This cover carries the pulley and return spring of a small engine's pull starter. Positions in mm from the crankshaft axis; depths behind the crankcase face.

- M5 screws at (-40.5, 0), (30.5, ±30), in 7 mm bushes, 9.1 long under their flanges.
- Crankcase holes 3.2 mm at (33.8, ±22.4); slot 2.5 x 22.5 at x = -32.7.
- Pulley 58 across, 12.5 to 22.5 deep. Bores: 10.3 (14 to 17 deep), 13.3 (17 to 32.4). Retained by washer and 5 x 14 thread-forming screw.
- Spring slides 33 deep. Its 56 mm cup stands 34 deep; three barbs reach radius 28.45.
- Rope 3 mm. Its guide: 6 mm tube, 11.6 rim, 17.5 deep, 38° from +y towards -x, 6.5 right of centre. Handle seat leans 20° back.
- Side loads: 434 N at 7.25 deep, 200 N at 17.5.
- Cooling air beside the single screw.
- -10 to 80 °C, oil; 40,000 yearly.

The side loads settle the post. At the start of its root fillet they give 13.4 N m; 13 mm of post with a cored centre has a modulus of 230 mm³, so 58 MPa. Glass-filled nylon 6 carries that cold, but hot it needs a test. The R3 fillet sinks into a collar, and twelve 1.7 mm ribs spread the load over the domed back.

The volume suits injection moulding. The tool parts at the mounting face, and one slide forms the neck. That slide pulls straight, so the guide's socket is square to the neck and only the mouth leans.

A 10 mm spigot above the post's shoulder seats the washer, and a tapered pilot of about 4.2 mm takes the screw. The drum's wall clears the pulley by 1.2 mm, so 3 mm rope cannot slip past it. At the rope chamber that wall is open and the gap is about 5 mm: there only the spring's pull keeps the rope in its groove. Ledges catch the cup's barbs, each over a window that lets the tool form it without a slide. Pockets core out the tapered end, and ten slots beside the ear let air in.

The part in build123d (millimetres):

```python
"""Housing."""

from functools import cache
from math import radians, sqrt, tan
from build123d import *

DRAFT, FINE_DRAFT = 1, 0.6
WALL = 2
LEFT, RIGHT, HALF_WIDTH = -40, 61.5, 36
CORNER_R, END_R, TAPER_X, TAPER_R = 6.5, 4, 26, 70
TRAY_DEPTH, TRAY_ROUND = 9, 3
EAR, BOSS = (-40.5, 0), (30.5, 30)  # mates with the crankcase: three M5 screws
MOUNTS = [EAR, BOSS, (BOSS[0], -BOSS[1])]
EAR_R, EAR_DEPTH, BOSS_R = 7.3, 4.5, 6
EAR_BOSS_R, EAR_BOSS_WEB, PAD_R = 5.8, 9, 4.7  # flat seats for the sleeves' flanges
TAB_X, TAB_HALF, TAB_HEIGHT = (-33.8, -31.5), 11, 4.5
PIN, PIN_D, PIN_HEIGHT = (33.8, 22.4), 3, 3.3
LADDER_X, LADDER_KNEE, LADDER_FOOT = -29, 21.5, (-34.5, 11.3)
LADDER_DEPTH, LADDER_ROUND = 23, 14  # the vents open at the back
VENTS, VENT_FIRST, VENT_PITCH, VENT_WIDTH = 5, 14.6, 4.6, 2.8
ROOM_END, POCKET_X, BAY_X, POCKET_HALF = 34.5, (36.5, 46.5), (48.3, 58), 21.5
CORNER_POCKET = (38, 24.2)
BAY_RIBS, BAY_PITCH, BAY_RIB, BAY_RIB_SUNK = 6, 6.5, (6.4, 1.3), 1.3
DRUM_R, DRUM_FOOT_R, DRUM_ROUND = 32.3, 35.4, 6
DEPTH, DOME, BACK_WALL = 41, 6, 2.3  # its back is domed
WELL_R, MOUTH_R, MOUTH_DEPTH = 30, 34, 14.5
FLOOR, RIB_TOP = -34, -33  # the cup stands on the floor's rim, the spring slides on the ribs
FLOOR_RIBS, FLOOR_RIB, FLOOR_RIB_R, RIB_ROOT_R = 12, 1.7, (11.5, 25.5), 2  # they brace the collar round the post's foot
FOOT_R, FOOT_CORNER, FOOT_END = 3, RIB_TOP - 4.2, 13  # the post's fillet is sunk in that collar, clear of the arbor and the spring's hook
FOOT_CORE = (5, 2)  # a ring in the back, round the sprue, cores out the foot (radius, depth)
POST_D, POST_SHOULDER, SPIGOT_D, POST_TOP = 13, -17, 10, -13.6
PILOT_D, PILOT_END = 4.2, 3 - DEPTH
CATCH_R, CATCH_WIDTH, CATCH_HEIGHT, CATCH_PLAY = 28, 11, 2, 0.15  # ledges for the cup's barbs, each over a window in the back
ROPE_Z, NECK_ANGLE, NECK_OFFSET, HANDLE_LEAN = -17.5, 38, 6.5, 20
NECK_ROOT, NECK_END = 22, 51
CHAMBER_END, CHAMBER_R = 33.5, 8.2
RELIEF, RELIEF_FLOOR = (3.6, 8.5), -11  # cores out the corner beside the socket
SOCKET_D, SOCKET_FLOOR, SOCKET_RIBS, SOCKET_RIB, LIP_ROUND = 12, 36, 4, 1.3, 0.8
NECK_CORE = (7.7, 10, 52, 128)  # cores out the neck's back (radii, angles)
NECK = Rot(0, 0, NECK_ANGLE) * Pos(NECK_OFFSET, 0, ROPE_Z)
SEAT = Pos(0, NECK_END) * Rot(-HANDLE_LEAN, 0, 0)
NECK_FAR = NECK_END + 3.5
NECK_ROWS = [(NECK_ROOT, 11.3, 11.1, 1.5), (NECK_FAR, 9.2, 11.8, -2.6)]  # y, half width, half depth, middle
NECK_MOUTH = Plane(SEAT * Rot(-90, 0, 0))
SLEEVE_D = 7
SLEEVE_GRIP = 4.5
GUIDE_D = 6
GUIDE_WALL = 0.75
BELL_R = 3
GUIDE_TOP = 48.6
GUIDE = NECK * Pos(0, GUIDE_TOP) * Rot(-90, 0, 0)
LEGS = 3
LEG_ANGLE = 30
LEG_WIDTH = 6
SCREW_D = 5
UP = (Align.CENTER, Align.CENTER, Align.MIN)
DOWN = (Align.CENTER, Align.CENTER, Align.MAX)


def lean(height, angle=DRAFT):
    return height * tan(radians(angle))


def both_sides(points):
    return points + [(x, -y) for x, y in reversed(points)]


def near(shape, *points):
    return [shape.vertices().sort_by_distance(p)[0] for p in points]


def sector(inner, outer, start, end):
    with BuildSketch(mode=Mode.PRIVATE) as s:
        with BuildLine():
            a, b = (CenterArc((0, 0), r, start, end - start) for r in (inner, outer))
            Line(a @ 0, b @ 0)
            Line(a @ 1, b @ 1)
        make_face()
    return s.sketch


@cache
def outline(inset=0):
    """The rim of the tray, or a line that far inside it."""
    corner = HALF_WIDTH - TAPER_R + sqrt(TAPER_R**2 - (RIGHT - TAPER_X) ** 2)
    with BuildSketch() as s:
        with BuildLine():
            Polyline(both_sides([(TAPER_X, HALF_WIDTH), (LEFT, HALF_WIDTH)]))
            for side in (1, -1):
                TangentArc((TAPER_X, side * HALF_WIDTH), (RIGHT, side * corner), tangent=(1, 0))
            Line((RIGHT, corner), (RIGHT, -corner))
        make_face()
        fillet(s.vertices().group_by(Axis.X)[0], CORNER_R)
        fillet(s.vertices().group_by(Axis.X)[-1], END_R)
        if inset:
            offset(amount=-inset)
    return s.sketch


def ladder_plan(inset=0):
    """The outside of the upper vent ladder, or a line that far inside it."""
    far = HALF_WIDTH + 5
    with BuildSketch() as s:
        Polygon((-far - 5, LADDER_FOOT[1]), LADDER_FOOT, (LADDER_X, LADDER_KNEE), (LADDER_X, far), (-far - 5, far), align=None)
        if inset:
            offset(amount=-inset)
        add(outline(inset), mode=Mode.INTERSECT)
    return s.sketch


def trough(r_root, r_end, end):
    """A taper along the neck: round at the back, with drafted sides up to the mounting face."""
    with BuildPart() as p:
        for y, r in ((NECK_ROOT, r_root), (end, r_end)):
            with BuildSketch(Plane.XZ.offset(-y).rotated((-DRAFT, 0, 0))):
                with BuildLine():
                    arc = CenterArc((0, 0), r, 180 + DRAFT, 180 - 2 * DRAFT)
                    Polyline(arc @ 1, (r + lean(-ROPE_Z), -ROPE_Z), (-r - lean(-ROPE_Z), -ROPE_Z), arc @ 0)
                make_face()
        loft(ruled=True)
    return NECK * p.part


@cache
def housing_body():
    """The outside of the housing, before it is hollowed."""
    with BuildPart() as ladder:
        extrude(ladder_plan(), -LADDER_DEPTH, taper=DRAFT)
        with BuildSketch(Plane.XZ) as side:
            with Locations((LEFT, 0)):
                Rectangle(RIGHT, LADDER_DEPTH, align=(Align.MIN, Align.MAX))
            fillet(near(side, (LEFT, -LADDER_DEPTH)), LADDER_ROUND)
        extrude(amount=2 * HALF_WIDTH, both=True, mode=Mode.INTERSECT)
        mirror(about=Plane.XZ)
    with BuildPart() as ear:
        with BuildSketch() as plan:
            with Locations(EAR):
                Circle(EAR_R)
            with Locations((LEFT, 0)):
                Rectangle(6, 2 * LADDER_FOOT[1] + 2, align=(Align.MIN, Align.CENTER))
            fillet(near(plan, (LEFT, EAR_R), (LEFT, -EAR_R)), 3.5)
        extrude(amount=-EAR_DEPTH, taper=DRAFT)
        with BuildSketch(Plane.XY.offset(-1)):  # boss behind the ear
            with Locations(EAR):
                Circle(EAR_BOSS_R)
                Rectangle(EAR_R + 1, EAR_BOSS_WEB, align=(Align.MIN, Align.CENTER))
        extrude(amount=1 - TRAY_DEPTH, taper=DRAFT)
    with BuildPart() as neck:
        for y, wide, deep, middle in NECK_ROWS:
            with BuildSketch(Plane.XZ.offset(-y)):
                with Locations((0, middle)):
                    Ellipse(wide, deep)
        loft(ruled=True)
        split(bisect_by=Plane((0, NECK_FAR, -TRAY_DEPTH - ROPE_Z), z_dir=(0, lean(1), 1)), keep=Keep.BOTTOM)
        split(bisect_by=NECK_MOUTH, keep=Keep.BOTTOM)
    with BuildPart() as windows:  # under the ledges for the cup's barbs
        with BuildSketch(Plane.XY.offset(FLOOR + CATCH_PLAY)):
            with PolarLocations(CATCH_R - 0.4, LEGS, LEG_ANGLE):
                Rectangle(3, LEG_WIDTH + 0.2)
        extrude(amount=-DOME, taper=-3)
    with BuildPart() as web:  # ties the neck to the tray, round the rope chamber
        add(trough(*(row[1] - 0.15 for row in NECK_ROWS), NECK_FAR))
        extrude(outline(0.5), ROPE_Z - 2, taper=DRAFT, mode=Mode.INTERSECT)
    with BuildPart() as p:
        extrude(outline(), -TRAY_DEPTH, taper=DRAFT)
        fillet(p.faces().sort_by(Axis.Z)[0].edges(), TRAY_ROUND)
        with BuildSketch(Plane.XY.offset(-EAR_DEPTH)):  # room for the ear's screw
            with Locations((LEFT, 0)):
                Rectangle(2 * EAR_R, 2 * LADDER_FOOT[1] + 1)
        extrude(amount=-TRAY_DEPTH, mode=Mode.SUBTRACT)
        with Locations(*[(x, y, -1) for x, y in MOUNTS[1:]]):
            Cone(PAD_R, PAD_R + lean(TRAY_DEPTH - 1), TRAY_DEPTH - 1, align=DOWN)
        with BuildSketch(Plane.XZ) as drum:
            corner, knee = (DRUM_R, DOME - DEPTH), (DRUM_R + 0.4, -MOUTH_DEPTH - 1)
            with BuildLine():
                Polyline(corner, knee, (DRUM_FOOT_R - 0.2, -TRAY_DEPTH + 0.5), (DRUM_FOOT_R, -1), (0, -1), (0, -DEPTH))
                TangentArc((0, -DEPTH), corner, tangent=(1, 0))
            make_face()
            fillet(near(drum, corner, knee), DRUM_ROUND)
        revolve(axis=Axis.Z)
        add([ladder.part, ear.part, web.part, NECK * neck.part])
        add(windows.part, mode=Mode.SUBTRACT)
        with Locations((0, 0, -DEPTH)):
            Torus(*FOOT_CORE, mode=Mode.SUBTRACT)
    return p.part


@cache
def neck_bore():
    """The seat of the rope guide, on ribs in a socket, and the core in the neck's back."""
    r, top = GUIDE_D / 2, NECK_FAR - GUIDE_TOP
    with BuildPart() as p:
        with BuildSketch(Plane.XZ) as section:
            low, bell = CHAMBER_END - 0.5 - GUIDE_TOP, (r + 0.12, -GUIDE_WALL)
            Polygon((0, low), (r, low), bell, (SOCKET_D / 2, -GUIDE_WALL), (SOCKET_D / 2 + lean(top), top), (0, top), align=None)
            fillet(near(section, bell), BELL_R - GUIDE_WALL - 0.1)
        revolve(axis=Axis.Z)
        with Locations(GUIDE.inverse() * NECK * NECK_MOUTH.location):  # rounds the socket's lip
            Cylinder(SOCKET_D, 1, align=UP)
        fillet(p.edges(Select.NEW).sort_by(Axis.Z)[0], LIP_ROUND)
        with BuildSketch():
            Circle(SOCKET_D / 2 - 0.1)
            with PolarLocations(0, SOCKET_RIBS, 45):
                Rectangle(SOCKET_D, SOCKET_RIB, align=(Align.MIN, Align.CENTER), mode=Mode.SUBTRACT)
        extrude(amount=SOCKET_FLOOR - GUIDE_TOP, taper=FINE_DRAFT)
        with BuildSketch(Plane.XY.offset(1)):
            add(sector(*NECK_CORE))
            fillet(vertices(), 0.9)
        extrude(amount=SOCKET_FLOOR - 1 - GUIDE_TOP, taper=FINE_DRAFT)
    return GUIDE * p.part


@cache
def make_housing():
    shelf = WALL - TRAY_DEPTH
    with BuildSketch() as room:
        Polygon(*both_sides([(ROOM_END, HALF_WIDTH - WALL), (LADDER_X, HALF_WIDTH - WALL), (LADDER_X, LADDER_KNEE), (TAB_X[0], TAB_HALF + 1.5), (TAB_X[1], TAB_HALF + 0.5)]), align=None)
        with Locations(*[(x + BOSS_R, y + y / BOSS[1] * BOSS_R) for x, y in MOUNTS[1:]]):
            RectangleRounded(4 * BOSS_R, 4 * BOSS_R, BOSS_R, mode=Mode.SUBTRACT)
    with BuildPart() as well:
        with BuildSketch(Plane.XZ) as section:
            mouth, dish = [(WELL_R + lean(-MOUTH_DEPTH - FLOOR), -MOUTH_DEPTH), (MOUTH_R, shelf)], (FLOOR_RIB_R[1] + 0.3, FLOOR)
            with BuildLine():
                Polyline(dish, (WELL_R, FLOOR), *mouth, (RIGHT, shelf), (RIGHT, 0), (0, 0), (0, BACK_WALL - DEPTH))
                TangentArc((0, BACK_WALL - DEPTH), dish, tangent=(1, 0))
            make_face()
            fillet(near(section, *mouth), 2.5)
            fillet(near(section, (WELL_R, FLOOR)), 1.9)
        revolve(axis=Axis.Z)
        add(trough(CHAMBER_R + 0.8, CHAMBER_R, CHAMBER_END))  # rope chamber
        with BuildSketch(NECK * Pos(-CHAMBER_R, CHAMBER_END - 1, -ROPE_Z)):
            Rectangle(*RELIEF, align=Align.MIN)
        extrude(amount=RELIEF_FLOOR, taper=DRAFT)
        extrude(room.sketch, -DEPTH, taper=DRAFT, mode=Mode.INTERSECT)
        fillet(well.edges().filter_by(lambda e: abs(e.center().Z - shelf) < 0.01 and min((e.center() - (*m, shelf)).length for m in MOUNTS[1:]) < BOSS_R + 0.7), 1.5)
    with BuildPart() as pockets:  # of the tapered end
        with BuildSketch():
            with Locations(CORNER_POCKET):
                Rectangle(RIGHT, HALF_WIDTH, align=Align.MIN)
            add(outline(WALL), mode=Mode.INTERSECT)
            fillet(vertices().group_by(Axis.X)[0], 0.8)
            with Locations((POCKET_X[0], WALL / 2)):
                RectangleRounded(POCKET_X[1] - POCKET_X[0], POCKET_HALF - WALL / 2, 0.8, align=Align.MIN)
            mirror(about=Plane.XZ)
            with Locations((BAY_X[0], 0)):
                RectangleRounded(BAY_X[1] - BAY_X[0], 2 * POCKET_HALF, 0.8, align=(Align.MIN, Align.CENTER))
        extrude(amount=shelf, taper=DRAFT)
        fillet(pockets.edges().group_by(Axis.Z)[0], 0.4)
    with BuildPart() as post:  # with its pilot hole and the ribs round it
        with BuildSketch(Plane.XZ) as section:
            root, step, pilot = (POST_D / 2 + lean(POST_SHOULDER - FOOT_CORNER, FINE_DRAFT), FOOT_CORNER), (SPIGOT_D / 2 + 0.03, POST_SHOULDER), PILOT_D / 2
            Polygon((0, PILOT_END), (0, -DEPTH), (FLOOR_RIB_R[1] + 0.1, -DEPTH), (FLOOR_RIB_R[1], RIB_TOP), (FOOT_END, RIB_TOP), root, (POST_D / 2, POST_SHOULDER - 0.3),
                    (POST_D / 2 - 0.3, POST_SHOULDER), step, (SPIGOT_D / 2, POST_TOP - 0.3), (SPIGOT_D / 2 - 0.3, POST_TOP), (SCREW_D / 2 + 0.1, POST_TOP),
                    (pilot + 0.05, POST_TOP - 1), (pilot - 0.2, PILOT_END), align=None)
            fillet(near(section, root), FOOT_R)
            fillet(near(section, step), 0.3)
        revolve(axis=Axis.Z)
        with BuildSketch(Plane.XY.offset(RIB_TOP)):
            Circle(WELL_R)
            Circle(FLOOR_RIB_R[0], mode=Mode.SUBTRACT)
            with PolarLocations(0, FLOOR_RIBS, LEG_ANGLE + 180 / FLOOR_RIBS):
                Rectangle(2 * WELL_R, FLOOR_RIB, align=(Align.MIN, Align.CENTER), mode=Mode.SUBTRACT)
            fillet(vertices().group_by(SortBy.DISTANCE)[0], RIB_ROOT_R)
        extrude(amount=-DEPTH - RIB_TOP, taper=DRAFT, mode=Mode.SUBTRACT)
    with BuildPart() as catches:  # their slopes lead the cup in
        with BuildSketch(Plane.XZ):
            Polygon((CATCH_R, FLOOR - 0.5), (WELL_R + 0.5, FLOOR - 0.5), (WELL_R + 0.5, FLOOR + 2.5 * CATCH_HEIGHT), (CATCH_R + 0.05, FLOOR + CATCH_HEIGHT), align=None)
        revolve(axis=Axis.Z)
        with BuildSketch(Plane.XY.offset(FLOOR - 1)):
            with PolarLocations(CATCH_R, LEGS, LEG_ANGLE):
                Rectangle(CATCH_WIDTH, CATCH_WIDTH)
        extrude(amount=4 * CATCH_HEIGHT, taper=DRAFT, mode=Mode.INTERSECT)
    with BuildPart() as p:
        add(housing_body())
        add([well.part - post.part - catches.part, pockets.part, neck_bore()], mode=Mode.SUBTRACT)
        # ribs between the bays, and the rail that joins their ends
        with BuildSketch(Plane.XY.offset(-BAY_RIB_SUNK)):
            with Locations((BAY_X[0] - 0.5, 0)), GridLocations(0, BAY_PITCH, 1, BAY_RIBS):
                Rectangle(BAY_RIB[0] + 0.5, BAY_RIB[1], align=(Align.MIN, Align.CENTER))
            with Locations((BAY_X[0] + BAY_RIB[0], 0)):
                Rectangle(BAY_RIB[1], 2 * POCKET_HALF + 1)
        extrude(amount=shelf + BAY_RIB_SUNK - 0.5, taper=-DRAFT)
        # vents
        with BuildSketch():
            with Locations(*[(LEFT, VENT_FIRST + k * VENT_PITCH) for k in range(VENTS)]):
                Rectangle(-LEFT, VENT_WIDTH)
            add(ladder_plan(WALL - 0.1), mode=Mode.INTERSECT)
            mirror(about=Plane.XZ)
        extrude(amount=-LADDER_DEPTH, taper=FINE_DRAFT, mode=Mode.SUBTRACT)
        # tab and pins that find the crankcase
        with BuildSketch():
            with Locations((TAB_X[1], 0)):
                Rectangle(TAB_X[1] - TAB_X[0], 2 * TAB_HALF, align=(Align.MAX, Align.CENTER))
        extrude(amount=TAB_HEIGHT, taper=2 * DRAFT)
        with Locations(*[(x, y, shelf) for x, y in both_sides([PIN])]):
            Cone(PIN_D / 2 + lean(PIN_HEIGHT - shelf), PIN_D / 2, PIN_HEIGHT - shelf, align=UP)
        with Locations(*MOUNTS):
            Cylinder(SLEEVE_D / 2, TRAY_DEPTH, align=DOWN, mode=Mode.SUBTRACT)
            Cone(SLEEVE_D / 2, SLEEVE_D / 2 + lean(TRAY_DEPTH - SLEEVE_GRIP), TRAY_DEPTH - SLEEVE_GRIP, align=DOWN, mode=Mode.SUBTRACT)
    return p.part


result = make_housing()
```
